Design the frame inside a steering servo: motor below, gears above. Origin: middle of the servo's underside, z up.

- It spans z = 5 to 22.3 between two covers: 39.8 × 20.1 mm below, 39.5 × 19.8 mm above. Four 1.7 mm screws pass at (±17.5, ±7.65).
- Motor at x = 10.2: 17 × 18 mm, face at z = 20.8, boss 5 mm; two M2 × 2.5 screws at y = ±5.75 may enter 1.2 mm. Its pinion ends at z = 24.2.
- Gear pins, 1.5 mm, their upper ends held in the upper cover: one at x = 1.2, for a wheel of 7.8 mm radius at z = 22.7 to 23.7; one above the pinion, for a gear with a 7.8 mm hollow up to z = 28.05.
- Potentiometer at x = −9.8: bush 4 mm, ear screw at (−3.3, 5.05). Round it turns a ring, bore 6 mm, underside z = 24.7.
- Lead grommet, 5.4 × 3 mm, at the −x wall's lower edge.

The pins see about 50 N. Damp, to 60 °C. 2,000 yearly.

The hard spot is the second pin, which must stand directly above a turning pinion. I bridge the pinion with a tower, 7.2 mm across, that fits inside the gear's hollow. Its side toward x = 1.2 is cut away, so the first wheel slides in under the roof. The pin stands 2.1 mm deep in a boss on top.

One moulding in PA6-GF30 carries both pins, the motor and the potentiometer, so the gear centres at the deck come from one mould.

The deck is 1.5 mm thick. The motor screws' seats leave 1.4 mm under the heads, so a 2.5 mm screw enters 1.1 mm of the allowed 1.2. Four ribs grip the can by 0.02 mm each and stop it rocking.

A hollow post, 5.92 mm across, carries the ring outside and takes the potentiometer's bush inside; three ribs support the ring's underside. A 0.9 mm lip locates the upper cover, with a gap where the wheel goes in. The walls taper by 0.5° for release.

The part in build123d (millimetres):

```python
"""Middle case."""

from math import cos, radians, sin, tan
from build123d import *

OUT_X = -9.8
STAGES = [(0.25, 11, 61), (0.3, 12, 48), (0.4, 10, 35), (0.5, 10, 34)]
SHIFT = 0.35  # pinions outward, wheels inward
BUSH_PLAY = 0.08  # of the post in the ring's bore, with room for heat and damp
CENTRES = [m * (a + b) / 2 for m, a, b in STAGES]
MID_X = OUT_X + CENTRES[3]
MOTOR_X = MID_X + CENTRES[0]
CASE_L, CASE_W, CASE_R = 39.5, 19.8, 1.5  # at the upper seam
WALL, DRAFT, FIT = 1.0, 0.5, 0.05
LOW_SEAM_Z, SEAM_Z = 5, 22.3
FLARE = (SEAM_Z - LOW_SEAM_Z) * tan(radians(DRAFT))
SCREW_X, SCREW_Y = 17.5, 7.65  # case screws
CASE_SCREW_HOLE, CASE_SCREW_PILOT = 1.9, 1.45
POST_R = 1.85  # corner posts
LEAD_IN, PIN_LEAD_IN = 0.3, 0.2
ROOT_R = 0.3  # inside corners of the mouldings
DECK_Z = 20.8
LIP_W, LIP_H = 0.9, 0.9
RIB_X, RIB_T, RIB_Y = 3.1, 0.9, 6.3
POST_TOP_Z, THRUST_R = 26.5, 3.9
TOWER_D, TOWER_CUT, ROOF_D = 7.2, 1.0, 4.8
ROOF_Z, ROOF_T, TOWER_TOP_Z = 24.7, 1.2, 28
PIN_BOSS_D, POT_BOSS_D = 3.2, 3.6
MOTOR_ROOM, MOTOR_SCREW_HOLE, MOTOR_SEAT_D, MOTOR_SEAT_Z = 0.15, 2.2, 4.2, 22.2
MOTOR_RIB_R, MOTOR_RIB_Z, MOTOR_RIB_NOSE, MOTOR_GRIP = 0.6, 8, 1.5, 0.02  # four ribs grip the can, so that it doesn't rock on its screws
PIN_D, PIN_PRESS = 1.5, 0.015  # each pin is pressed into the deck, and its upper end is a push fit in the top case
LONG_PIN_Z = 21.3
SHORT_PIN_L, SHORT_PIN_Z = 7.8, 25.9
END_PLAY = 0.05
GEAR1_Z = 22.7
OUTPUT_Z = 24.7
RING_BORE = 6
POST_D = NECK_D = RING_BORE - BUSH_PLAY
MOTOR_D = 17
MOTOR_BOSS_D = 5
MOTOR_SCREW_Y = 5.75
POT_H = 4.5
POT_BUSH_D = 4
POT_EAR_R = 8.2
POT_EAR_ANGLE = 38
POT_EAR_T = 0.6
POT_EAR = (POT_EAR_R * cos(radians(POT_EAR_ANGLE)), POT_EAR_R * sin(radians(POT_EAR_ANGLE)))
GROMMET_W = 5.4
GROMMET_H = 3
GROMMET_X = -CASE_L / 2 - FLARE + WALL / 2
ON_FLOOR = (Align.CENTER, Align.CENTER, Align.MIN)
HANGING = (Align.CENTER, Align.CENTER, Align.MAX)
CORNERS = [(i * SCREW_X, j * SCREW_Y) for i in (-1, 1) for j in (-1, 1)]


def level(z):
    return Plane.XY.offset(z)


def mouth(d, size, opens_up=False):
    """Cuts a 45 degree lead-in for a hole of diameter d at the current locations."""
    Cone(d / 2 + size, d / 2, size, align=ON_FLOOR, rotation=(180 * opens_up, 0, 0), mode=Mode.SUBTRACT)


def rims(builder, z, *radii):
    """The circular edges at a level that have these radii."""
    return [e for e in builder.edges().filter_by(GeomType.CIRCLE) if abs(e.center().Z - z) < 1e-3 and any(abs(e.radius - r) < 1e-3 for r in radii)]


def case_outline(z, grow=0.0):
    """The case's rounded rectangle, larger or smaller by grow a side."""
    with BuildSketch(level(z)) as outline:
        RectangleRounded(CASE_L + 2 * grow, CASE_W + 2 * grow, max(CASE_R + grow, 0.3))
    return outline.sketch


def corner_blocks(z, radius):
    """Four blocks that fill the corners and are rounded about the case screws."""
    side = 10
    with BuildSketch(level(z)) as blocks:
        with GridLocations(2 * (SCREW_X - radius) + side, 2 * (SCREW_Y - radius) + side, 2, 2):
            RectangleRounded(side, side, radius)
    return blocks.sketch


def room_outline(z, grow, post_r, ribs=False):
    """The inside of the case, between its corner posts."""
    with BuildSketch(level(z)) as room:
        Rectangle(CASE_L + 2 * (grow - WALL), CASE_W + 2 * (grow - WALL))
        add(corner_blocks(0, post_r), mode=Mode.SUBTRACT)
        if ribs:
            with Locations((RIB_X, CASE_W / 2), (RIB_X, -CASE_W / 2)):
                Rectangle(RIB_T, CASE_W - 2 * RIB_Y, mode=Mode.SUBTRACT)
    return room.sketch


def room_body(z0, z1, grow, post_r, ribs=False):
    """The room from its mouth at z0 to z1, drafted, and rounded where posts and ribs meet the walls."""
    with BuildPart() as room:
        extrude(room_outline(z0, grow, post_r, ribs), z1 - z0, taper=DRAFT)
        reach = grow - WALL - ROOT_R
        upright = [e for e in room.edges() if abs((e % 0.5).Z) > 0.9]
        fillet([e for e in upright if abs(e.center().X) > CASE_L / 2 + reach or abs(e.center().Y) > CASE_W / 2 + reach], 1.5 * ROOT_R)
    return room.part


def tip_radius(module, teeth, shift):
    return module * (teeth / 2 + 1 + shift)


gear1_reach = tip_radius(STAGES[0][0], STAGES[0][2], -SHIFT) + 0.2
with BuildPart() as room:
    add(room_body(LOW_SEAM_Z, DECK_Z, FLARE, POST_R, ribs=True))
    fillet(room.faces().sort_by(Axis.Z)[-1].edges(), ROOT_R)
    with Locations((MOTOR_X, 0, LOW_SEAM_Z)):
        Cone(MOTOR_D / 2 + MOTOR_ROOM + FLARE, MOTOR_D / 2 + MOTOR_ROOM, DECK_Z - ROOT_R - LOW_SEAM_Z, align=ON_FLOOR)
with BuildPart() as case:
    extrude(case_outline(LOW_SEAM_Z, FLARE), SEAM_Z - LOW_SEAM_Z, taper=DRAFT)
    add(room.part, mode=Mode.SUBTRACT)
    with Locations((GROMMET_X, 0, LOW_SEAM_Z)):
        Box(3 * WALL, GROMMET_W, GROMMET_H, align=ON_FLOOR, mode=Mode.SUBTRACT)
    # ribs that grip the motor, each with a nose to lead it in
    with Locations((MOTOR_X, 0, MOTOR_RIB_Z)), PolarLocations(MOTOR_D / 2 + MOTOR_RIB_R - MOTOR_GRIP, 4, 45):
        Cylinder(MOTOR_RIB_R, DECK_Z - MOTOR_RIB_Z, align=ON_FLOOR)
        Cone(MOTOR_RIB_R - LEAD_IN, MOTOR_RIB_R, MOTOR_RIB_NOSE, align=HANGING)
    # lip that locates the top case; it is open where gear 1 slides in
    with BuildSketch(level(SEAM_Z)):
        add(case_outline(0, -WALL - FIT))
        add(case_outline(0, -WALL - FIT - LIP_W), mode=Mode.SUBTRACT)
        add(corner_blocks(0, POST_R + LEAD_IN), mode=Mode.SUBTRACT)
        with Locations((MID_X, 0)):
            Rectangle(2 * gear1_reach, CASE_W, mode=Mode.SUBTRACT)
    extrude(amount=LIP_H, taper=5)
    # hollow post for the output's ring and the potentiometer's bush; the ring stands on three ribs
    with Locations((OUT_X, 0, SEAM_Z)):
        Cylinder(POST_D / 2, POST_TOP_Z - SEAM_Z, align=ON_FLOOR)
    chamfer(case.faces().sort_by(Axis.Z)[-1].edges(), LEAD_IN)
    fillet(rims(case, SEAM_Z, POST_D / 2), ROOT_R)
    with Locations((OUT_X, 0, SEAM_Z)), PolarLocations(0, 3, 60):
        Box(THRUST_R, RIB_T, OUTPUT_Z - END_PLAY - SEAM_Z, align=(Align.MIN, Align.CENTER, Align.MIN))
    with Locations((OUT_X, 0, DECK_Z)):
        Hole((POT_BUSH_D + FIT) / 2)
        mouth(POT_BUSH_D + FIT, PIN_LEAD_IN)
    # the tower that bridges the pinion, and the seats of the motor screws
    with BuildSketch(level(SEAM_Z)):
        with Locations((MOTOR_X, 0)):
            Circle(TOWER_D / 2)
        split(bisect_by=Plane.YZ.offset(MOTOR_X - TOWER_CUT))
    extrude(amount=ROOF_Z + ROOF_T - SEAM_Z, taper=DRAFT)
    with Locations((MOTOR_X, 0, ROOF_Z)):
        Cylinder(ROOF_D / 2, ROOF_T, align=ON_FLOOR)
        Cylinder(PIN_BOSS_D / 2, TOWER_TOP_Z - ROOF_Z, align=ON_FLOOR)
        Cylinder((MOTOR_BOSS_D + FIT) / 2, ROOF_Z - DECK_Z, align=HANGING, mode=Mode.SUBTRACT)
    with Locations((MOTOR_X, 0, DECK_Z)):
        mouth(MOTOR_BOSS_D + FIT, PIN_LEAD_IN)
    with Locations((MOTOR_X, MOTOR_SCREW_Y, SEAM_Z), (MOTOR_X, -MOTOR_SCREW_Y, SEAM_Z)):
        Cylinder(MOTOR_SEAT_D / 2, SEAM_Z - MOTOR_SEAT_Z, align=HANGING, mode=Mode.SUBTRACT)
        Hole(MOTOR_SCREW_HOLE / 2)
    # pin seats
    with Locations((MID_X, 0, SEAM_Z)):
        Cylinder(PIN_BOSS_D / 2, GEAR1_Z - END_PLAY - SEAM_Z, align=ON_FLOOR)
    with Locations((MID_X, 0, LONG_PIN_Z), (MOTOR_X, 0, SHORT_PIN_Z)):
        Cylinder((PIN_D - PIN_PRESS) / 2, SHORT_PIN_L, align=ON_FLOOR, mode=Mode.SUBTRACT)
    with Locations((MID_X, 0, GEAR1_Z - END_PLAY), (MOTOR_X, 0, TOWER_TOP_Z)):
        mouth(PIN_D - PIN_PRESS, LEAD_IN, opens_up=True)
    # boss for the potentiometer's ear
    with BuildSketch(level(DECK_Z - POT_H + POT_EAR_T)), Locations((OUT_X + POT_EAR[0], POT_EAR[1])):
        Circle(POT_BOSS_D / 2)
    extrude(amount=POT_H - POT_EAR_T, taper=-2 * DRAFT)
    with Locations((OUT_X + POT_EAR[0], POT_EAR[1], SEAM_Z)):
        Hole(CASE_SCREW_PILOT / 2)
    with Locations(*[(x, y, LOW_SEAM_Z) for x, y in CORNERS]):
        Cone(CASE_SCREW_HOLE / 2, CASE_SCREW_HOLE / 2 + FLARE, SEAM_Z - LOW_SEAM_Z, align=ON_FLOOR, mode=Mode.SUBTRACT)

result = case.part
```
